- Top cover of a tug's electronics body. It also carries the emergency stop.
- Datum: the middle of the body's front edge, level with the tops of the side plates.
- Side plates: inner faces at 78 mm, outer at 82 mm each side. This part's seams with them are bedded in sealant.
- Rear: a metal bridge begins 162 mm back. At the sides, 64 to 78 mm out, it reaches forward under this part to 122 mm back, 0.5 mm below the datum.
- Bulkhead: from 70 to 72 mm back, its top 0.5 mm below the datum, but cut down to 27.5 mm below it from 51.5 mm out on each side, to let the grips through. Electronics lie ahead of it; behind it water does no harm.
- Stop switch: 22.3 mm panel hole, 47 mm back, on the middle line. People hit it hard.
- Front cover: held to this part by an M4 screw 69 mm out on each side, 11 mm below the datum.
- A hand must find a grip at each side.
- Side batteries: an M4 wing screw holds each one. It goes outward from the grip through a 5 mm hole in the side plate, 60 mm back and 7 mm below the datum, and its head stands 7 mm into the grip.
- The body leans back up to 24 degrees. Rain; 50 a year, no moulds.

Wells, bosses and a beam in one skin would need a costly mould, and 50 a year don't pay for one. I print it in PA12 and paint it.

The skin is 3 mm thick. A blow on the switch finds support close by: an 18 mm deep beam along the front edge, 36 mm ahead, and the bulkhead 23 mm behind. The beam also holds threaded inserts for the front cover. A rib stiffens the middle behind the bulkhead.

Each side has a finger well 94 mm long, 22.5 mm wide and 28 mm deep. The wells cross the bulkhead's line, so where they drain matters. Each has a 4 mm hole at the foot of its rear end, which is the low end when the body leans back, and the water leaves behind the electronics.

Four bosses under the wells take inserts for screws through the side plates. The rear edge stops 0.3 mm short of the bridge.

CAD program (CadQuery, mm):

```python
"""Deck. The origin lies 120 mm behind the brief's datum and 226 mm below it; y runs to the rear, z up."""

import cadquery as cq

SIDES = (-1, 1)
BODY_X = 82
FLANK_T = 4
BODY_FRONT = -120
DECK_Z = 229
DECK_T = 3
DECK_REAR = 42
NOSE_SCREWS = [(69, 215), (50, 29)]
GRIP_X, GRIP_Y, GRIP_DEPTH = 54, (-107, -13), 28
PUCK_Y = -73
CATCH = (-60, 219)
BULKHEAD_Y = -48
DECK_SCREWS = [(-90, 194), (-26, 194)]
INSERT_D, INSERT_L = 5, 8
INNER_X = BODY_X - FLANK_T


def block(xs, ys, zs):
    return (
        cq.Workplane("XY")
        .box(abs(xs[1] - xs[0]), abs(ys[1] - ys[0]), abs(zs[1] - zs[0]), centered=False)
        .translate((min(xs), min(ys), min(zs)))
    )


SKIN_Z, DECK_BEAM_Z = DECK_Z - DECK_T, NOSE_SCREWS[0][1] - 7
TUB_X = INNER_X - 0.3

floor = DECK_Z - GRIP_DEPTH
part = (
    block((-BODY_X, BODY_X), (BODY_FRONT, DECK_REAR - 0.3), (SKIN_Z, DECK_Z))
    .faces("<Y")
    .edges(">Z")
    .chamfer(2)
)
part = part.union(block((-TUB_X, TUB_X), (BODY_FRONT, GRIP_Y[0] - 2), (DECK_BEAM_Z, SKIN_Z)))

for s in SIDES:
    part = part.union(
        block((s * (GRIP_X - 2), s * INNER_X), (GRIP_Y[0] - 2, GRIP_Y[1] + 2), (floor - 2, SKIN_Z))
    )
    for y, z in DECK_SCREWS:
        part = part.union(block((s * (INNER_X - 12), s * INNER_X), (y - 6, y + 6), (z - 6, floor)))
    part = part.cut(block((s * GRIP_X, s * (INNER_X - 1.5)), GRIP_Y, (floor, DECK_Z)))
    part = part.cut(block((s * GRIP_X, s * BODY_X), GRIP_Y, (SKIN_Z, DECK_Z)))

    recess = (
        cq.Workplane("XY", origin=(s * BODY_X, sum(GRIP_Y) / 2, DECK_Z))
        .rect(2 * (BODY_X - GRIP_X + 3), GRIP_Y[1] - GRIP_Y[0] + 6)
        .extrude(-0.8)
        .edges("|Z")
        .fillet(3)
    )
    drain = (
        cq.Workplane("XZ", origin=(s * (GRIP_X + 8), GRIP_Y[1], floor + 2))
        .circle(4 / 2)
        .extrude(-2)
    )
    flank = cq.Workplane("YZ", origin=(s * INNER_X, 0, 0))
    catch = flank.pushPoints([CATCH]).circle(5 / 2).extrude(-s * 2)
    deck_inserts = (
        flank.pushPoints(DECK_SCREWS).circle(INSERT_D / 2).extrude(-s * (INSERT_L + 1.5))
    )
    nose_insert = (
        cq.Workplane("XZ", origin=(s * NOSE_SCREWS[0][0], BODY_FRONT, NOSE_SCREWS[0][1]))
        .circle(INSERT_D / 2)
        .extrude(-(INSERT_L + 1.5))
    )
    part = part.cut(recess).cut(drain).cut(catch).cut(deck_inserts).cut(nose_insert)

part = part.union(block((-2, 2), (BULKHEAD_Y + 1, DECK_REAR - 6), (SKIN_Z - 8, SKIN_Z)))  # rib
part = part.cut(
    cq.Workplane("XY", origin=(0, PUCK_Y, SKIN_Z)).circle(22.3 / 2).extrude(DECK_T)
)  # IEC 60947-5-1 panel hole

result = part
```
